Rain must stay out of a drone's battery bay while its hatch is closed. The hatch sits in an oval recess 148 mm wide and 310 mm long, fuller at the rear than at the front. Round the recess runs a flat ledge 9 mm wide. The hatch's flat flange lies above it, covering the band from 1 to 8 mm inside the recess's edge, and stops 4.2 mm above the ledge. Only a tongue at the front and one hand-tightened screw at the rear hold the hatch down, so the closing force should stay below about 100 N in all. The hatch is opened at every battery change, outdoors, from -10 to +40 °C. The yearly need is 100 seals.

A printed ledge and hatch are never perfectly flat, and two holding points cannot press hard. Soft closed-cell foam suits both: it follows small errors at low pressure and does not soak up water.

I start from 6 mm sheet. In the 4.2 mm gap it is squeezed by 30%, which leaves travel for unevenness both ways. At about 17 kPa, a strip 6 mm wide and some 740 mm long pushes back with 75 N, inside the limit.

The ring follows the recess 2 mm in from its edge, so it measures 144 x 306 mm outside. Its band from 2 to 8 mm lies wholly under the flange and wholly on the ledge. It is one closed ring without a joint, because a butt joint would be the first place to leak. A flat ring needs only cutting, and double-sided tape holds it to the ledge.

The part in build123d (millimetres):

```python
"""Hatch seal."""

import math
from bisect import bisect
from itertools import accumulate
from build123d import *

HATCH_W = 148
HATCH_Y = (-140, 170)
HATCH_N = (2.4, 3.2)
SEAL_T = 6
SEAL_W = 6
RIM = 2
UP = (0, 0, 1)
REAR = (0, 1, 0)


def section(x, y0, y1, z0, z1, n, mid):
    """The outline across X at x: y0 to y1 wide at height mid, z0 to z1 high. n above and below: 2 is an ellipse, 3 is full."""
    y, half, edges = (y0 + y1) / 2, (y1 - y0) / 2, []
    for high, power in zip((z1 - mid, z0 - mid), n):
        turns = [k * math.pi / 400 for k in range(401)]
        fine = [Vector(0, math.copysign(abs(math.cos(t)) ** (2 / power), math.cos(t)), round(math.sin(t), 9) ** (2 / power)) for t in turns]
        run = [0, *accumulate((b - a).length for a, b in zip(fine, fine[1:]))]
        spots = [(bisect(run, s := run[-1] * k / 10) - 1, s) for k in range(1, 10)]
        unit = [fine[0], *(fine[i] + (fine[i + 1] - fine[i]) * ((s - run[i]) / (run[i + 1] - run[i])) for i, s in spots), fine[-1]]
        ways = [Vector(0, 0, way * high * run[-1] / 10) for way in (1, -1)]
        edges.append(Edge.make_spline([Vector(x, y + half * p.Y, mid + high * p.Z) for p in unit], ways, parameters=list(range(11)), scale=False))
    return Wire(edges)


def oval(width, span, n, inset=0.0, z=0.0):
    """A plan outline that is fuller than an ellipse; n at its front and its rear."""
    upright = section(0, inset - width / 2, width / 2 - inset, span[0] + inset, span[1] - inset, n[::-1], sum(span) / 2)
    return Face(Plane((0, 0, z), x_dir=UP, z_dir=REAR) * upright)


with BuildPart() as seal:
    with BuildSketch():
        add(oval(HATCH_W, HATCH_Y, HATCH_N, RIM))
        add(oval(HATCH_W, HATCH_Y, HATCH_N, RIM + SEAL_W), mode=Mode.SUBTRACT)
    extrude(amount=SEAL_T, dir=UP)

result = seal.part
```
